- Covers the end of a greased screw that travels out through the hub of a handwheel, and shows where a red marker on it stands. It turns with the wheel.
- Datum: the floor of the hub's seat, which is 28.1 mm in bore and 10 mm deep. An M4 screw enters radially at 5.5 mm; its tip stops 12.7 mm from the axis.
- Screw and marker are 24 mm across. The marker is 8 mm long, lies at 64 to 72 mm in its middle position and travels 40.2 mm each way.
- The middle position must be recognisable, because air may only be restored there.
- A bought plug closes the outer end. Its ribs are 25.1 mm across and it reaches 7.5 mm in.
- With the wheel locked, the M4 screw lies 51° left of the top, seen from the outer end.
- Rooms are hosed down, and water must run out.
- 3,000 a year.

The marker has to be seen over its whole travel while the screw stays out of reach. A sawn 6063 tube, 28 mm outside with a 1.5 mm wall, does this without tooling. Its 25 mm bore clears the marker by 0.5 mm a side and suits the plug's ribs.

- **Length 122 mm:** the marker's outer face reaches 72 + 40.2 = 112.2 mm, and the plug begins at 114.5 mm.
- **Slot:** milled from 19 to 110 mm with round ends, 3 mm wide. A fingertip pressed into a 7 mm slot would touch the screw, only 2 mm below the tube's outside; ISO 13857 accepts that distance behind slots of up to 4 mm. At 3 mm the slot keeps the finger off and still shows the marker. It lies in line with the M4 screw, so it faces obliquely upward when the wheel is locked.
- **Ticks:** 1 mm notches beside the slot at 64 and 72 mm frame the marker in its middle position.
- **Drains:** two 4 mm holes, 129° round from the slot, lie at the bottom when the wheel is locked. At 14 and 110 mm they are clear of both seat and plug.
- **Finish:** powder coat. The seat is masked, since 0.07 mm of coat would fill its 0.05 mm of play.

CAD program (FreeCAD, mm):

```python
"""Guard."""

import math
import FreeCAD as App
import Part
from FreeCAD import Vector

MINUS_X = Vector(-1, 0, 0)
WALL_X = 97
DRAIN_D = 4
JACK_TRAVEL = 41
JACK_X = WALL_X + JACK_TRAVEL
JACK_L = 145
MARKER_L = 8
WHEEL_X = 206
WHEEL_TURN = 6
GUARD_SCREW_Z = 18.5
WINDOW_ANGLE = 135
GUARD_X, GUARD_L, GUARD_D, GUARD_WALL, WINDOW = 219, 122, 28, 1.5, (19, 110, 3)  # the window's width keeps fingertips off the screw


def block(xs, ys, zs):
    return Part.makeBox(xs[1] - xs[0], ys[1] - ys[0], zs[1] - zs[0], Vector(xs[0], ys[0], zs[0]))


def polar(radius, angle):
    return radius * math.cos(math.radians(angle)), radius * math.sin(math.radians(angle))


def hole(at, along, d, depth):
    return Part.makeCylinder(d / 2, depth, at, along)


GUARD_HOLE = hole(Vector(GUARD_D / 2, 0, WHEEL_X + GUARD_SCREW_Z - GUARD_X), MINUS_X, 4.2, 3)
UNDERSIDE = -90 - WHEEL_TURN - WINDOW_ANGLE  # of the guard, with the wheel locked
GUARD_DRAINS = [hole(Vector(*polar(GUARD_D / 2, UNDERSIDE), z), Vector(*polar(-1, UNDERSIDE), 0), DRAIN_D, 3) for z in (14, GUARD_L - 12)]
TICKS, TICK_W, TICK_DEPTH = [JACK_X + JACK_L + k * MARKER_L - GUARD_X for k in (0, 1)], 1, 0.9  # air may work while the marker lies between them

start, end, width = WINDOW
guard = Part.makeCylinder(GUARD_D / 2, GUARD_L)
guard = guard.cut(Part.makeCylinder(GUARD_D / 2 - GUARD_WALL, GUARD_L))

r = width / 2
p1, p2 = Vector(0, r, start + r), Vector(0, r, end - r)
p3, p4 = Vector(0, -r, end - r), Vector(0, -r, start + r)
slot = Part.Wire([
    Part.LineSegment(p1, p2).toShape(),
    Part.Arc(p2, Vector(0, 0, end), p3).toShape(),
    Part.LineSegment(p3, p4).toShape(),
    Part.Arc(p4, Vector(0, 0, start), p1).toShape(),
])
guard = guard.cut(Part.Face(slot).extrude(Vector(GUARD_D, 0, 0)))

for drill in [GUARD_HOLE, *GUARD_DRAINS]:
    guard = guard.cut(drill)
for z in TICKS:
    guard = guard.cut(block((GUARD_D / 2 - TICK_DEPTH, GUARD_D), (-GUARD_D, GUARD_D), (z - TICK_W / 2, z + TICK_W / 2)))

result = guard.removeSplitter()
Part.show(result)
```
